We need the front of a 1U fibre drawer, 43.6 mm high, 4,000 a year. Take x from the centre, z from mid-height, y back from the front face.

- It holds 24 SC simplex adapters in a row: coated opening 9.5 x 13.0 mm, M2 thread-forming screws 18 mm apart, above and below. Pushing in a plug loads it with 20 N.
- The drawer offers M3 nuts at x ±200, z ±13. Heads must lie flush.
- A latch neck, 8 x 7 mm, passes through at x ±194 and moves 2.7 mm toward the middle; we stop it at both ends. Its front plate then reaches in to x 171.8.
- The latch spring, 3.6 mm in diameter, lies at y 3.5. Its inner end needs a fixed seat at x ±181, for 5 N.
- Rack ears begin at x ±211. The housing's side edges, x 209 to 210, stop against our back. Its cover starts at y 10.5.

The latch plates set the port pitch: at 14.5 mm the last port ends at x 171.6, just clear of them. Ports are punched 9.7 x 13.2 mm, so 80 µm of powder leaves 9.54 x 13.04. The 48 pilot holes are 1.8 mm.

The sheet is DC01, 1.5 mm thick, since the countersinks are 1.1 mm deep and would break through 1.0 mm. Flanges 10 mm deep along the top and bottom make it a channel. Held only at its end screws, a flat plate would bow more than 10 mm under 20 N at mid-span; the channel bows about 0.2 mm.

A turret punches, countersinks and lances it in one set-up, and a brake folds the flanges. The lances stand up as spring seats, 4 mm wide, so no part is added for them.

Each latch window is 10.7 x 7.6 mm: the neck's length plus its travel, with 0.3 mm above and below. The plate is 420 mm wide, so it covers the housing's edges and clears the ears by 1 mm.

The model, in CadQuery:

```python
"""Faceplate."""

import cadquery as cq

HEIGHT = 43.6
MID = HEIGHT / 2
FRONT_T = 1.5  # faceplate
BEND_R = 2 * FRONT_T
FACE_W, FLANGE, FLANGE_R = 420, 10, 4
PORTS, PORT_PITCH = 24, 14.5
PORT_W, PORT_H, PORT_HOLES, PORT_PILOT = 9.7, 13.2, 18, 1.8  # SC simplex / LC duplex adapter, IEC 61754-4, two thread-forming M2 screws
SCREW_X, SCREW_DZ, SINK_D, SINK_HOLE = 200, 13, 6.3, 4.1
LATCH_X = 194
LATCH_TRAVEL = 2.7
LATCH_PLAY = 0.3
NECK_L = 8
NECK_H = 7
SPRING_L = 9
SEAT_W, SEAT_L = 4, 4.5  # the spring's seat is lanced out of the faceplate
SPRING_X = -NECK_L / 2 - SPRING_L
SEAT_X = LATCH_X + SPRING_X
SEAT_ROOT = SEAT_X - FRONT_T / 2
WINDOW_L, WINDOW_H = NECK_L + LATCH_TRAVEL, NECK_H + 2 * LATCH_PLAY

faceplate = (
    cq.Workplane("YZ")
    .moveTo(FLANGE, MID)
    .lineTo(BEND_R, MID)
    .tangentArcPoint((0, MID - BEND_R), relative=False)
    .lineTo(0, BEND_R - MID)
    .tangentArcPoint((BEND_R, -MID), relative=False)
    .lineTo(FLANGE, -MID)
    .lineTo(FLANGE, FRONT_T - MID)
    .lineTo(BEND_R, FRONT_T - MID)
    .tangentArcPoint((FRONT_T, BEND_R - MID), relative=False)
    .lineTo(FRONT_T, MID - BEND_R)
    .tangentArcPoint((BEND_R, MID - FRONT_T), relative=False)
    .lineTo(FLANGE, MID - FRONT_T)
    .close()
    .extrude(FACE_W / 2, both=True)
    .edges("|Z")
    .edges(">Y")
    .fillet(FLANGE_R)
)

windows = (
    cq.Sketch()
    .rarray(2 * LATCH_X - LATCH_TRAVEL, 1, 2, 1)
    .rect(WINDOW_L, WINDOW_H)
    .reset()
    .vertices()
    .fillet(FRONT_T / 2)
)

faceplate = (
    faceplate.copyWorkplane(cq.Workplane("XZ"))
    .placeSketch(windows)
    .cutBlind(-FRONT_T)
    .rarray(PORT_PITCH, 1, PORTS, 1)
    .rect(PORT_W, PORT_H)
    .cutBlind(-FRONT_T)
    .rarray(PORT_PITCH, PORT_HOLES, PORTS, 2)
    .circle(PORT_PILOT / 2)
    .cutBlind(-FRONT_T)
    .rarray(2 * SEAT_ROOT - SEAT_L, 1, 2, 1)
    .rect(SEAT_L, SEAT_W)
    .cutBlind(-FRONT_T)
)

# The springs' seats stand up behind the sliders
seats = (
    cq.Workplane("XY")
    .rarray(2 * SEAT_X - FRONT_T, 1, 2, 1)
    .box(FRONT_T, FRONT_T / 2 + SEAT_L, SEAT_W, centered=(True, False, True))
)

result = (
    faceplate.union(seats)
    .copyWorkplane(cq.Workplane("XZ"))
    .rarray(2 * SCREW_X, 2 * SCREW_DZ, 2, 2)
    .cskHole(SINK_HOLE, SINK_D, 90, depth=2 * FRONT_T)
)
```
